Closes a small water tank for good, holds it down and connects its tubes. Datum: z = 0 on the tank's rim; x and y from a nearby wheel axis.

- Rim outline: corners at (34.5, 34), (34.5, -34), (52, -34), (62, -18), (62, 34), rounded by 5; ABS wall 1.5 thick.
- Chassis posts for 2.9 mm tapping screws, tops at z = 0: (43, 39.5) and (29.5, -27).
- Tubes: soft silicone, 2 mm bore, 3 mm outside. One draws water out, with a weighted pick-up tube continuing inside the tank; one returns it.
- Housing above: 4 mm clear at x = 62, 14 mm at x = 50, 24 mm for x below 44.
- Load: in a fall caught by the rope, the full tank of some 60 g pulls with about 43 N.
- Must stay tight in any attitude. 50,000 a year.

To be tight for good, the lid is welded, so it has to be the tank's own ABS. A tongue 2 mm deep goes down inside the tank's wall and locates it. The plate is 1.5 mm thick and follows the rim. A flat underside would spread the welder's energy over the wall's whole 1.5 mm and not weld tight, so a ridge 0.4 mm high runs all round it, over the middle of the tank's wall, and melts first. Its sides slope at 45° each, 90° between them, from 0.9 mm at the root to a tip 0.1 mm wide. A tongue without play would rub on the tank and keep the lid from sinking as the ridge melts, so it has 0.1 mm all round. The model shows the lid as moulded, with the ridge still whole; put in its welded place, the ridge overlaps the tank's rim.

Two ears with 3.2 mm holes reach out to the posts. The lid therefore holds the tank down as well, and the tank needs no lugs; each screw sees about 22 N in a fall.

The spigots stand at (39.8, 18) and (40.2, -26), on the inner side, because only there is the housing high enough for a tube to bend over. They are 6 mm tall and 2.8 mm across, with a small ridge, so a 2 mm tube stretches by 40% and grips. Below the outlet a third spigot points into the tank for the pick-up tube.

The model, in CadQuery:

```python
"""Tank lid. In this program the tank's rim lies at z = 53, and the wheel axis at x = 0, y = -74."""

import math
import cadquery as cq

HEIGHT = 80
DRAFT = 1
CLEAR = 3.2
LUG_D = 7.4
BARB_D, BARB_BORE, BARB_H, BARB_RIDGE = 2.8, 1, 6, 0.2  # for silicone tube 2 x 3
TANK = [(34.5, -40), (34.5, -108), (52, -108), (62, -92), (62, -40)]
TANK_TOP, TANK_WALL = 53, 1.5
TANK_EARS, TANK_BARBS = [(43, -34.5), (29.5, -101)], [(39.8, -56), (40.2, -100)]  # barbs: outlet, return
RIDGE_W, RIDGE_H, TONGUE_PLAY = 0.9, 0.4, 0.1  # ridge for ultrasonic welding, wide at its root; play of the tongue on each side


def polar(r, angle, centre=(0, 0)):
    return centre[0] + r * math.cos(math.radians(angle)), centre[1] + r * math.sin(math.radians(angle))


def barb(at, z, way=1):
    """A hose spigot that stands on z, with a ridge behind its tip; the tube is stretched over it by 40%."""
    r = BARB_D / 2
    section = [(0, -0.5), (r + BARB_RIDGE, -0.5), (r - BARB_RIDGE / 2, BARB_H - 2.2), (r + BARB_RIDGE / 2, BARB_H - 2), (r - 0.2, BARB_H), (0, BARB_H)]
    return (
        cq.Workplane("XZ", origin=(at[0], at[1], 0))
        .polyline([(r, z + way * h) for r, h in section])
        .close()
        .revolve(360, (0, 0), (0, 1))
    )


def tank_plan(grow=0):
    """The tank's outline at its rim; inward and out again rounds the corners by 5."""
    return cq.Workplane(origin=(0, 0, TANK_TOP)).polyline(TANK).close().offset2D(-5).offset2D(5 + grow)


def rim(outer, inner, height, taper):
    """A rib that hangs from the lid along the tank's outline and narrows downward on both sides."""
    return tank_plan(outer).extrude(-height, taper=taper).cut(tank_plan(inner).extrude(-height, taper=-taper))


lid = tank_plan().extrude(TANK_WALL)
for at, turn in zip(TANK_EARS, (270, 0)):
    lid = lid.union(
        cq.Workplane(origin=(0, 0, TANK_TOP))
        .pushPoints([polar(4, turn, at)])
        .slot2D(8 + LUG_D, LUG_D, turn)
        .extrude(TANK_WALL)
    )

# the tongue that locates the lid in the tank
lid = lid.union(rim(-TANK_WALL - TONGUE_PLAY, -TANK_WALL - 1.2, 2, DRAFT))
# the ridge that melts, over the middle of the tank's wall
lid = lid.union(rim((RIDGE_W - TANK_WALL) / 2, -(RIDGE_W + TANK_WALL) / 2, RIDGE_H, 45))

for p in TANK_BARBS:
    lid = lid.union(barb(p, TANK_TOP + TANK_WALL))
lid = lid.union(barb(TANK_BARBS[0], TANK_TOP, -1))

result = (
    lid.copyWorkplane(cq.Workplane(origin=(0, 0, HEIGHT)))
    .pushPoints(TANK_BARBS)
    .hole(BARB_BORE)
    .pushPoints(TANK_EARS)
    .hole(CLEAR)
)
```
